This part spaces and ties the two side walls of a robot's turning frame. It stands upright between them at three places, so 900 a year.

The walls' inner faces are 206 mm apart. Take the plate's centre as datum:
- Threaded posts for an outer panel: M10, 65 mm above and below, 80 mm to each side.
- A sheet cover rests on the top edge, 95 mm up, held by M5 screws 60 mm to each side.
- Cable mounts, M5: 82 mm below centre, one 82 mm to one side, one 58 mm to the other.
- Vents in the outer panel, 120 mm wide, face the plate's middle, and air has to pass there.

Not every place uses every fixing, but I want one part. The offset drive screw pushes the walls apart or together with up to 30 kN in each cycle. There is room for 120 mm below centre and 20 mm of thickness. Indoors, damp.

A flat plate, welded to the walls along its two sides, is the cheapest tie that also carries the fixings. It is laser-cut from 12 mm S235, 206 mm wide to fill the gap and 190 mm high, so the top edge lies where the cover needs it.

The thickness comes from that edge: an M5 thread, 10 mm deep, goes into the middle of it and keeps 3.5 mm of steel on each side. It also gives the M10 posts 12 mm of thread.

There is a 120 mm hole in the middle. Beside it 190 - 120 = 70 mm of height remains, or 840 mm², so 30 kN makes 36 MPa on average. At the hole's edge it is about 2.1 times as much, 75 MPa. This can pull and push by turns in each cycle, so fatigue sets the limit, not yield: smooth S235 bears about 0.45 x 360 = 160 MPa either way, and a laser-cut edge about 0.7 of that, 110 MPa. The hole's edge holds, with a factor of 1.5.

All the threads for the three places are in every plate. A few unused holes cost less than three versions. They are tapped in one jig after cutting. The corners have a 4 mm radius.

The part in OpenSCAD (millimetres):

```openscad
// Cross plate, drawn lying flat: from its centre x points down and y to one side; z runs through its thickness.

$fn = 192;
eps = 0.01;

WALL_Y = 103;
RIB_T = 12;
CROSS_H = 190;
CROSS_POSTS = [160, 130];
SLOT_COVER_SCREWS = 120;
PITCH = 0.8;  // M5

function corners(width, height) =
    [for (i = [-1, 1], j = [-1, 1]) [i * width / 2, j * height / 2]];

function row(count, pitch) = [for (k = [0 : count - 1]) (k - (count - 1) / 2) * pitch];

CROSS_TIES = [for (y = [-82, 58]) [82, y]];  // for the cable mounts
CENTRE = [[0, 0]];

// Holes down from the plane z = 0.
module drill(points, d, depth) {
    for (p = points)
        translate([p[0], p[1], -depth])
            cylinder(d = d, h = depth + eps);
}

// Blind threads, drilled three pitches deeper.
module tap(points, d, depth, pitch) {
    drill(points, d, depth);
    drill(points, d - pitch, depth + 3 * pitch);
}

// A rectangle with round corners, and holes given as [diameter, points].
module plate(width, height, thickness, radius, holes) {
    difference() {
        linear_extrude(thickness)
            offset(r = radius)
                square([width - 2 * radius, height - 2 * radius], center = true);
        for (hole = holes)
            translate([0, 0, thickness])
                drill(hole[1], hole[0], thickness + eps);
    }
}

difference() {
    plate(CROSS_H, 2 * WALL_Y, RIB_T, 4, [
        [10, corners(CROSS_POSTS[1], CROSS_POSTS[0])],
        [120, CENTRE],
        [5, CROSS_TIES]
    ]);
    translate([-CROSS_H / 2, 0, RIB_T / 2])
        rotate([0, -90, 0])
            tap([for (y = row(2, SLOT_COVER_SCREWS)) [0, y]], 5, 10, PITCH);
}
```
